A screw in the table of a sheet shear pushes the middle of a long bed plate rearwards, to even out the blade gap. The screw sits in a boss, and two of these parts, one to each side, hold the boss back against the push.

Measured from the machine's middle (x) and forward from the bed's front face (y):

- The boss ends at x = 100. Its end face is 40 deep, centred on y = 346, and 50 high.
- The bed's face is free for the other end up to the side plate at x = 1720.
- Two ribs, 10 thick, stand in the way. Their openings are 24 high and 64 long, centred on y = 272 at x = 400 and on y = 74 at x = 1200, level with the boss's middle.
- The screw pushes with up to 20 kN, steadily.
- The part goes in lengthwise from the front at the machine's middle, outer end first, before the boss and the table's front plate are on. From the side the bed is in its way.
- Number needed: 120 a year.

The rib openings set the line: from the boss it runs to the bed at x = 1500, at 13.9° to the bed. Each part therefore pulls with 20 / 2 / sin 13.9° = 42 kN.

A flat S235 bar, 12 mm thick and 40 deep measured square to the bed, has 466 mm² across its own length. That gives about 90 N/mm², well below yield. In the rib openings it keeps 6 mm above and below, so it slides through and never touches the ribs.

Laser cutting gives both mitred ends in the same pass as the long edges. The inner end matches the 40 mm face of the boss. The outer end lies flat on the bed for 131 mm, which gives the weld a long seam at a shallow angle. Its thin point is cut off at x = 1550, where it is still about 8 mm deep.

The part in build123d (millimetres):

```python
"""Crown tie, as it lies on the right side.

x runs from the machine's middle. y = 0 is the middle of the boss, and y runs rearwards, to the bed's front face at 346.
z = 0 is the middle of the thickness.
"""

from build123d import *

CUT = Mode.SUBTRACT
FRAME_X = 1720
FRONT_Y = -425
APRON_T = 10
BED_Y = -41
CROWN_SCREW = 50
CROWN_TIP = FRONT_Y + APRON_T + CROWN_SCREW
CROWN_X = 100
CROWN_Y = CROWN_TIP - 22
TRUSS_X, TRUSS_W, TRUSS_T = 1500, 40, 12
TRUSS_SLOPE = (BED_Y - CROWN_Y) / (TRUSS_X - CROWN_X)


def bar(x0, x1, y0, y1, z0, z1, mode=Mode.ADD, frame=Pos()):
    with Locations(frame * Pos((x0 + x1) / 2, (y0 + y1) / 2, (z0 + z1) / 2)):
        Box(abs(x1 - x0), abs(y1 - y0), abs(z1 - z0), mode=mode)


def outline(plane, corners):
    """A sketch through corners (u, v) or (u, v, radius)."""
    with BuildSketch(plane) as sketch:
        with BuildLine():
            Polyline(*[corner[:2] for corner in corners], close=True)
        make_face()
        for u, v, radius in (corner for corner in corners if len(corner) == 3):
            fillet(sketch.vertices().sort_by_distance((u, v, 0))[0], radius)
    return sketch.sketch


def along_z(corners, z0, z1, mode=Mode.ADD, frame=Pos()):
    plane = Plane(frame).offset(z0)
    extrude(outline(plane, corners), z1 - z0, dir=plane.z_dir, mode=mode)


half, reach = TRUSS_W / 2, BED_Y - CROWN_Y
with BuildPart() as p:
    along_z([(CROWN_X, -half), (TRUSS_X + half / TRUSS_SLOPE, reach), (TRUSS_X - half / TRUSS_SLOPE, reach), (CROWN_X, half)], -TRUSS_T / 2, TRUSS_T / 2)
    bar(TRUSS_X + 50, FRAME_X, 0, reach, -TRUSS_T, TRUSS_T, CUT)

result = p.part
```
